- The printed face of a cleaner's control panel, on a flat steel front 520 mm wide. Positions are (x from the middle, height above the bench), in mm.
- Four two-digit displays, digits 10 mm high, at (±24.5, 97) and (±45.5, 97), seen through clear panes 42 × 16.5 mm at (±35, 97). The panes are glued to the back of this part.
- Two lamps, 3.2 mm across, at (±10.5, 88.5), stand through it.
- Six keys at (±23, 71.5), (±47, 71.5) and (±35, 54.5), each over a 16 mm hole in the steel. A switch behind touches this part and needs 1.6 N over 0.25 mm.
- A key may need 4 N in all.
- Wet hands and detergent; no water may enter at the keys.
- 4,000 a year.

Water must stay out at the keys, so the film is not cut there: the user presses the printed film itself. Polyester takes repeated flexing and detergent.

Thickness sets the key force. A 0.25 mm film held round a 16 mm hole needs about 1.1 N in bending for 0.25 mm of travel, and about half as much again from stretching. With the switch's 1.6 N that makes roughly 3.3 N, under the 4 N limit. Stiffness in bending grows with the cube of thickness, so a much thicker film would exceed it.

The sheet is 252 × 154 mm, printed and then cut on a steel-rule die. Four 17.5 × 12 mm windows frame the digits, with 3.5 mm of film between the two in each pair. The lamp holes are 4.2 mm, which leaves 0.5 mm all round for placing the film by hand.

CAD program (OpenSCAD, mm):

```openscad
// Overlay.

$fn = 96;

overlay_l = 252;
overlay_h = 154;
overlay_t = 0.25;
overlay_z = 101;
group_x = 35;
digits_z = 97;
digits_pitch = 21;
window_l = 17.5;
window_h = 12;
lamp_d = 3.2;
lamps = [[-10.5, 88.5], [10.5, 88.5]];
lamp_play = 0.5;
panes = [for (s = [-1, 1]) [s * group_x, digits_z]];
digits = [for (p = panes, s = [-1, 1]) [p[0] + s * digits_pitch / 2, p[1]]];

module rounded_rectangle(l, h, r) {
    offset(r = r)
        square([l - 2 * r, h - 2 * r], center = true);
}

linear_extrude(height = overlay_t)
    difference() {
        translate([0, overlay_z])
            rounded_rectangle(overlay_l, overlay_h, 1);
        for (p = digits)
            translate(p)
                rounded_rectangle(window_l, window_h, 0.5);
        for (p = lamps)
            translate(p)
                circle(d = lamp_d + 2 * lamp_play);
    }
```
